The front motor pods of a drone are open on top. Close them against light rain and house a radio antenna (2.4 and 5.8 GHz) upright above each.

Datum: the rotor axis, at the tops of the pod's screw posts; x points outward along the arm.

- Posts for 2.2 mm screws: (−12, ±18.5) and (27, ±20.5).
- Pod outline corners, x/half-width: 38/13, 16/24, −15/24, −27/18, less 0.3 mm. The outer posts stand in ears that bulge past this line.
- The pod's rim lies 1 mm below the posts, for a foam seal.
- The antenna stands at x = 22 and is 83.5 mm tall from the datum plane: upper 57 mm up to 6 mm thick, stem 4 mm. Its cable leaves at the bottom.

Airflow and vibration are constant. 40,000 a year.

Radio waves must pass through the wall, so metal and carbon-filled plastics are out. I mould lid and housing as one piece in polycarbonate, which leaves no joint for rain between them.

The lid is 2 mm thick and follows the pod's outline, with an ear over each outer post. It sits on the posts, so the screws squeeze the foam by a fixed amount.

From the lid a hollow fin rises to 85 mm. It starts at 40 × 28 mm and shrinks to 13 × 8 mm. The wide foot stiffens it against vibration, and the steady taper lets the core leave straight down. Walls are 1.5 mm, except round the sloping foot: toward the lid they thicken to 2.3 mm at the sides and 2.9 mm at the rear, and at the bend 15 mm above the datum the rear wall thins to 1.25 mm.

Inside, the tip is 11.5 × 6.5 mm. Its narrow side centres the 6 mm antenna, which is glued there and hangs down. The open foot leaves room for its cable to turn into the pod.

The model, in build123d:

```python
"""Antenna fin. The origin is on the rotor axis, 17 mm below the tops of the pod's screw posts; z points up."""

import math
from build123d import *

ADD = Mode.ADD
CUT = Mode.SUBTRACT
SIDES = (1, -1)
DRAFT = math.tan(math.radians(1))
SMALL_CLEAR = 2.5
POD = [(38, 13, 6), (16, 24, 20), (-15, 24, 10), (-27, 18, 4)]
POD_H = 17
POD_POSTS, POD_EARS, POD_EAR_D = [(-12, s * 18.5) for s in SIDES], [(27, s * 20.5) for s in SIDES], 5.2
POD_SCREWS = POD_POSTS + POD_EARS
LID_T = 2
FIN_X = 22
FIN_Z = 102
CAP_WALL = 1.5


def both_sides(half):
    """A whole outline from its left half."""
    return [*half, *[(x, -y, r) for x, y, r in reversed(half)]]


def oblong(length, width, radius=0, x=0, y=0):
    return [(x + u * length / 2, y + v * width / 2, radius) for u, v in ((1, 1), (-1, 1), (-1, -1), (1, -1))]


def neighbours(corners):
    """Each corner with its radius, and the directions of the sides that come and go."""
    points = [Vector(*c[:2]) for c in corners]
    for k, p in enumerate(points):
        yield p, (*corners[k], 0)[2], (p - points[k - 1]).normalized(), (points[(k + 1) % len(points)] - p).normalized()


def inset(corners, by):
    """An anticlockwise outline moved inward."""
    moved = []
    for p, r, a, b in neighbours(corners):
        q = p + Vector(-a.Y - b.Y, a.X + b.X) * (by / (1 + a.dot(b)))
        moved.append((q.X, q.Y, r and max(r - math.copysign(1, a.cross(b).Z) * by, 0.4)))
    return moved


def outline(corners, plane=Plane.XY):
    """The sketch of a polygon whose corners each have their own radius."""
    arcs = []
    for p, r, a, b in neighbours(corners):
        half = math.radians(a.get_angle(b)) / 2
        arcs.append([p - a * r * math.tan(half), p + (b - a).normalized() * r * (1 / math.cos(half) - 1), p + b * r * math.tan(half)] if r else [p])
    edges = []
    for arc, following in zip(arcs, arcs[1:] + arcs[:1]):
        if len(arc) == 3:
            edges.append(Edge.make_three_point_arc(*arc))
        edges.append(Edge.make_line(arc[-1], following[0]))
    return plane * Face(Wire(edges))


def lofted(sections, mode=ADD, plane=Plane.XY):
    """A straight loft through (height, outline) pairs."""
    return loft([outline(corners, plane.offset(h)) for h, corners in sections], ruled=True, mode=mode)


def drafted(corners, start, end, mode=ADD, plane=Plane.XY, slope=DRAFT):
    """An outline extruded from start to end, narrowing by the draft."""
    return lofted([(start, corners), (end, inset(corners, slope * abs(end - start)))], mode, plane)


def rounds(places, d, start, end, plane=Plane.XY, slope=0):
    """Round pins of diameter d at start, which widen by slope toward end."""
    length, way = abs(end - start), plane.z_dir * math.copysign(1, end - start)
    seats = [Plane(plane.from_local_coords((x, y, start)), plane.x_dir * 0.8 + plane.y_dir * 0.6, way) for x, y in places]
    return [Solid.make_cone(d / 2, d / 2 + slope * length, length, s) if slope else Solid.make_cylinder(d / 2, length, s) for s in seats]


def holes(places, d, start, end, plane=Plane.XY, slope=0):
    add(rounds(places, d, start, end, plane, slope), mode=CUT)


POD_EAR_PLANS = [oblong(POD_EAR_D, POD_EAR_D + 4, 2.5, x, y - math.copysign(2, y)) for x, y in POD_EARS]


def pod_lid():
    """The plate that closes a pod, with the holes for its screws."""
    lofted([(POD_H + z, inset(both_sides(POD), DRAFT * POD_H + by)) for z, by in ((0, 0), (1.2, 0.03), (LID_T, 0.8))])
    for ear in POD_EAR_PLANS:
        drafted(ear, POD_H, POD_H + LID_T)
    holes(POD_SCREWS, SMALL_CLEAR, POD_H, POD_H + LID_T)


def fin_body(wall=0, mode=ADD):
    rows = [(POD_H + LID_T - 2 * wall, 40, 28, 12, FIN_X - 7), (32, 29, 19, 8, FIN_X - 2), (58, 21, 14, 6, FIN_X - 0.5), (FIN_Z - 2 - wall / 2, 16, 11, 5, FIN_X), (FIN_Z - wall, 13 + wall, 8 + wall, 3.5, FIN_X)]
    return lofted([(z, inset(oblong(*size), wall)) for z, *size in rows], mode)


with BuildPart() as fin:
    pod_lid()
    fin_body()
    fin_body(CAP_WALL, CUT)

result = fin.part
```
